- Carries a roller that presses a crawler's belt on the floor, and ties the track's two side plates together.
- The plates' inner faces are 44 apart. Each is 6 thick, with a countersunk hole for an M5 × 16 screw on the axle's line.
- The roller is 41.4 wide and turns on two plastic bushes of bore 10, one at each end.
- Worst load: the whole vehicle rocking on one roller, 118 N.
- Fresh water with silt, no grease.
- The screws go in from outside the track, one after the other: the first fixes the axle to one plate, then the roller is slid on, then come the other plate and its screw.
- 48 a year.

One plain pin does both jobs. Cut to 44 mm, it is the spacer that the plates are clamped against, and it stays still while the roller turns.

It is 9.85 mm across, 0.15 mm under the bushes' bore, so silt can pass. Each end has an M5 thread 12 mm deep; the 16 mm screw uses 10 mm of it, and about 2.4 mm of wall remains around the thread.

A round pin would spin as the first screw is driven, so a 4 mm cross hole in the middle takes a bar. The roller then covers that hole. The second screw can turn the pin only the way that tightens the first, so a key held in the first screw keeps the pin still. The bushes sit close to the plates, and the 118 N load causes only about 11 MPa at that hole.

Stainless 316 runs bare in the water. The pin is turned on a centre and tapped at both ends.

The part in OpenSCAD (millimetres):

```openscad
// Roller axle.

$fn = 96;

LEFT = -1;  // the sign of z at the pin's two ends
RIGHT = 1;
SIDES = [LEFT, RIGHT];
AXLE_D = 9.85;
TRACK_GAP = 44;
AXLE_EDGE = 0.4;

TAP = 5;
PITCH = 0.8;
TAP_DEPTH = 12;
TOMMY_D = 4;

eps = 0.01;

// A blind tapped hole going up from z = 0, with the drill's point at its end.
module tapped(m, depth, pitch) {
    d = m - pitch;
    drill_depth = depth + 1.6 * pitch;
    point = 0.3 * d;
    rotate_extrude()
        polygon([
            [0, -eps],
            [m / 2, -eps],
            [m / 2, depth],
            [d / 2, depth],
            [d / 2, drill_depth],
            [0, drill_depth + point]
        ]);
}

// A cylinder with both edges broken.
module barrel(d, z0, z1, edge = 0.5) {
    rotate_extrude()
        polygon([
            [0, z0],
            [d / 2 - edge, z0],
            [d / 2, z0 + edge],
            [d / 2, z1 - edge],
            [d / 2 - edge, z1],
            [0, z1]
        ]);
}

difference() {
    barrel(AXLE_D, -TRACK_GAP / 2, TRACK_GAP / 2, AXLE_EDGE);

    for (s = SIDES)
        translate([0, 0, s * TRACK_GAP / 2])
            rotate([90 + 90 * s, 0, 0])
                tapped(TAP, TAP_DEPTH, PITCH);

    // a bar in it holds the axle against its screw
    rotate([0, 90, 0])
        cylinder(d = TOMMY_D, h = AXLE_D + 2 * eps, center = true);
}
```
